A spring-driven toy would run down in a moment without a brake. This rocking piece is the brake: a star wheel throws it to and fro, and its inertia sets the pace. Places are from its pivot, forward and up.

- Pivot: a fixed 1 mm pin. Room along it is 1.3 mm.
- Star wheel: nylon, ten points, 5.4 mm across, 4 mm at the roots. Its axis is 4.4 mm away, up and 12° to the rear. With the spring fully wound it delivers 0.54 N mm.
- Pace: about 65 full swings a second.
- Free room: a floor 3.2 mm below, a wall 3.8 mm behind, a 4.3 mm pinion centred at (5.2, 4.3), and a 3.3 mm post at (13.3, −1.0).
- The wheel must never jam, also when damp has swollen it.
- Oiled once; 50,000 a year.

Inertia is the whole job, so the material should be heavy. In acetal the same outline has 0.18 of the inertia and would swing about 2.4 times as fast. I stamp it from 1 mm DC01 sheet. The hole is pierced first and the outline blanked on a pilot in it, so the points lie true to the pivot.

Two jaws reach round the star, their points 3.4 mm apart, which spans about two and a half teeth. As one lets go, the other catches. The exit face stands 1.9 mm out, so that swollen teeth still drop between the jaws.

Most of the inertia is in a tail about 2 mm wide that runs forward between floor and pinion. It ends 11 mm from the pivot, short of the post. The pace of 65 swings a second is an estimate to be tested; the tail's length is what I would trim.

The hole is 1.1 mm, loose on the 1 mm pin, so that it rocks freely.

The model, in build123d:

```python
"""Pallet. Origin on the pivot, Y toward the star wheel's axis: in the toy Y leans 12 degrees to the rear of up, and X points 12 degrees above forward. An anchor over two and a half teeth, whose faces slide up to a friction of 0.65. The inertia of its tail holds it to about 65 swings a second. Oiled, it also lets the wheel be turned back."""

import math
from build123d import *

def polar(radius, angle, centre=(0, 0)):
    return centre[0] + radius * math.cos(math.radians(angle)), centre[1] + radius * math.sin(math.radians(angle))


PALLET_LEAN = 12
PIN_D = 1
PALLET_PLAY = 0.1
PALLET_T = 1
TAIL_L = 7.8
EXIT_JAW = 1.9  # its face stands so far out that three teeth of swollen nylon keep their drop between the jaws
TAIL_ROOT = [(2.8, -2.1), (3.25, -0.1)]
PALLET_CORNERS = [(-1.5, 2.55, 0), (-2.8, 2.77, 0.3), (-2, -1.25, 1.5), *[(*polar(TAIL_L, -PALLET_LEAN, root), 1) for root in TAIL_ROOT],
                  (*TAIL_ROOT[1], 0.5), (3.2, 2.4, 0.3), (EXIT_JAW, 2.7, 0), (EXIT_JAW, 1.45, 0.3), (-1.65, 1.45, 0.3)]  # x, y and radius


def corner_at(sketch, x, y):
    return sketch.vertices().sort_by_distance((x, y, 0))[0]


with BuildPart() as pallet:
    with BuildSketch() as outline:
        Polygon(*[corner[:2] for corner in PALLET_CORNERS], align=None)
        for x, y, radius in PALLET_CORNERS:
            if radius:
                fillet(corner_at(outline, x, y), radius)
    extrude(amount=PALLET_T)
    Hole((PIN_D + PALLET_PLAY) / 2)

result = pallet.part
```
